Where an arm enters a spray drone's body there is 0.1 mm of play above and below it, and a hand-turned ring must take that out after the arm is pushed in. The arm is a 35 mm octagon, 36.6 mm over its rounded corners; round it, two jaws stand out 15 mm from the body's face, with a common 45 × 3 mm thread, 1.2 mm deep, up to 12 mm and then a cone from 42.4 mm diameter that narrows at 14 degrees a side. The arm carries 147 N of lift 668 mm beyond that face and pushes the upper jaw outward; 18,000 rings a year, wet with spray.

This is a collet nut: its own 14° cone slides over the jaws and presses them onto the arm's flats. Closing 0.1 mm a side takes 0.1 / tan 14° = 0.4 mm of travel, about an eighth of a turn. The mouth starts 1.5 mm off the body, so the cone grips before the ring runs aground.

The ring is 50 mm across and 17 mm long, with 36 ribs for the hand. Its 36.8 mm bore just clears the arm's corners. Glass-filled nylon stands the spray and is stiff enough for the cone.

It is moulded with a plain bore, and the thread is cut on a lathe with a relief behind it. How much of the arm's load reaches the ring as hoop tension is still to be tested.

The part in FreeCAD (millimetres):

```python
"""Root cap. From the body's face. Its cone closes the two jaws on the stub's flats before its mouth reaches the body."""

import math
import FreeCAD as App
import Part
from FreeCAD import Vector

DRAFT = 0.6
COLLAR_THREAD = (45, 3, 1.2, 0.9, 30)
THREAD_PLAY = 0.4
THREAD_RELIEF = 1.5
COLLAR_L = 15
JAW_CONE_FROM = 12
JAW_CONE_D = 42.4
JAW_CONE = 14
CAP_D, CAP_FROM, CAP_TO, CAP_BORE, CAP_RIBS = 50, 1.5, 18.5, 36.8, 36


def tan(angle):
    return math.tan(math.radians(angle))


def anticlockwise(points):
    area = sum(a[0] * b[1] - b[0] * a[1] for a, b in zip(points, points[1:] + points[:1]))
    return points if area > 0 else points[::-1]


def inset(points, by):
    """A polygon with every side moved inward."""
    points, out = anticlockwise(list(points)), []
    for a, b, c in zip(points[-1:] + points[:-1], points, points[1:] + points[:1]):
        m, n = [Vector(p[1] - q[1], q[0] - p[0], 0).normalize() for p, q in ((a, b), (b, c))]
        shift = (m + n) * (by / (1 + m.dot(n)))
        out.append((b[0] + shift.x, b[1] + shift.y))
    return out


def polygon_face(points):
    return Part.Face(Part.makePolygon(points + points[:1]))


def tapered(levels):
    """A solid with flat sides through polygons at heights."""
    rings = [[Vector(x, y, z) for x, y in points] for points, z in levels]
    sides = [[low[k - 1], low[k], high[k], high[k - 1]] for low, high in zip(rings, rings[1:]) for k in range(len(low))]
    return Part.Solid(Part.Shell([polygon_face(ring) for ring in (rings[0], rings[-1], *sides)]))


def turned(profile):
    """Revolves (diameter, height) corners about z."""
    face = polygon_face([Vector(d / 2, 0, z) for d, z in profile])
    return face.revolve(Vector(0, 0, 0), Vector(0, 0, 1), 360)


def thread_grooves(size, root_d, rim_d, start, end):
    """Turns of a right-hand groove about z, which passes +x at the height start."""
    _, pitch, _, wide, angle = size
    tip, flank = wide / 2, wide / 2 + abs(rim_d - root_d) / 2 * tan(angle)
    corners = [Vector(root_d / 2, 0, -tip), Vector(rim_d / 2, 0, -flank), Vector(rim_d / 2, 0, flank), Vector(root_d / 2, 0, tip)]
    section = Part.makePolygon(corners + corners[:1])
    turns = math.ceil((end - start) / pitch)
    helix = Part.Wire(Part.makeLongHelix(pitch, turns * pitch, rim_d / 2, 0).Edges)
    return helix.makePipeShell([section], True, True).translated(Vector(0, 0, start))


def threaded_bore(body, size, mouth, floor):
    """The mate of a neck that stands on the XY plane. The thread runs out on a chamfer at each end."""
    d, pitch, deep, *_ = size
    major, relief = d + THREAD_PLAY, floor - THREAD_RELIEF * pitch
    minor = major - 2 * deep
    back = [(minor, relief - deep - 0.1), (major + 0.2, relief), (major + 0.2, floor)]
    bore = turned([(0, mouth), (major + 0.4, mouth), (minor + 2 * (relief - mouth - deep) * tan(0.8), mouth + deep), *back, (0, floor)])
    grooves = thread_grooves(size, major, minor - 0.4, pitch * (mouth // pitch - 0.5), relief + pitch * 0.3)
    return body.cut(bore).cut(grooves)


def grip_ribs(count, root, crest, width, z0, z1, draft=DRAFT):
    """Ribs along a round knob, between two diameters."""
    rib = [(root / 2, -width * 0.7), (crest / 2, -width / 2), (crest / 2, width / 2), (root / 2, width * 0.7)]
    one = tapered([(rib, z0), (inset(rib, abs(z1 - z0) * tan(draft)), z1)])
    return [one.rotated(Vector(0, 0, 0), Vector(0, 0, 1), k * 360 / count) for k in range(count)]


CAP_FLOOR = JAW_CONE_FROM + CAP_FROM

lip = COLLAR_L + CAP_FROM
cone = [(JAW_CONE_D - 2 * (z - JAW_CONE_FROM) * tan(JAW_CONE), z) for z in (lip, CAP_FLOOR)]
part = turned([(JAW_CONE_D, CAP_FROM), (CAP_D, CAP_FROM), (CAP_D - 0.4, CAP_TO - 2), (CAP_D - 4, CAP_TO), (CAP_BORE, CAP_TO), (CAP_BORE, lip), *cone])
part = part.multiFuse(grip_ribs(CAP_RIBS, CAP_D - 2, CAP_D + 1.6, 2, CAP_FROM, CAP_TO - 3)).removeSplitter()
part = threaded_bore(part, COLLAR_THREAD, CAP_FROM, CAP_FLOOR)

result = part
Part.show(result)
```
